A plate deck stands 35 mm above an instrument's base, and each end of it needs a support. Two M4 screws, 86 mm apart front to back, go down through the deck and this support into threads in the base. Measured from the front screw, another support's face lies 23.5 mm forward, and the deck ends 94 mm back. Sprung heater carriers move 13 mm inboard of the screw line, and the deck's edge is 7 mm outboard. Hands press on the deck with up to 30 N, and spilt water or ethanol may reach the part. 600 a year.

The support is only squeezed between deck and base, so strength doesn't matter; equal height does. A piece of flat aluminium bar, 35 x 10 mm, set on edge gives the height from the stock's own width. Only the ends are sawn, and 6061 withstands the spills.

At 10 mm wide it stays 8 mm clear of the heater carriers and 2 mm inside the deck's edge. It is 116 mm long, which leaves 0.5 mm to the support in front and 1 mm to the deck's rear edge. The holes therefore lie 23 mm from one end and 7 mm from the other.

They are drilled 5 mm for M4 screws. Over a depth of 35 mm a drill wanders, and the half millimetre a side takes that up while 2.5 mm of wall remains.

The model, in OpenSCAD:

```openscad
// Side bar. The origin is the middle of its underside; x runs to the rear, and the front screw is at x = -35.

$fn = 96;

LOOSE_M4 = 5;
BAR_H = 35;
BAR_T = 10;
SIDE_BAR_L = 116;
SIDE_BAR_HOLES = [-35, 51];
eps = 0.01;

module holes(spots, d, depth) {
    for (x = spots)
        translate([x, 0, -eps])
            cylinder(d = d, h = depth + 2 * eps);
}

module bar(length, spots) {
    difference() {
        translate([-length / 2, -BAR_T / 2, 0])
            cube([length, BAR_T, BAR_H]);
        holes(spots, LOOSE_M4, BAR_H);
    }
}

bar(SIDE_BAR_L, SIDE_BAR_HOLES);
```
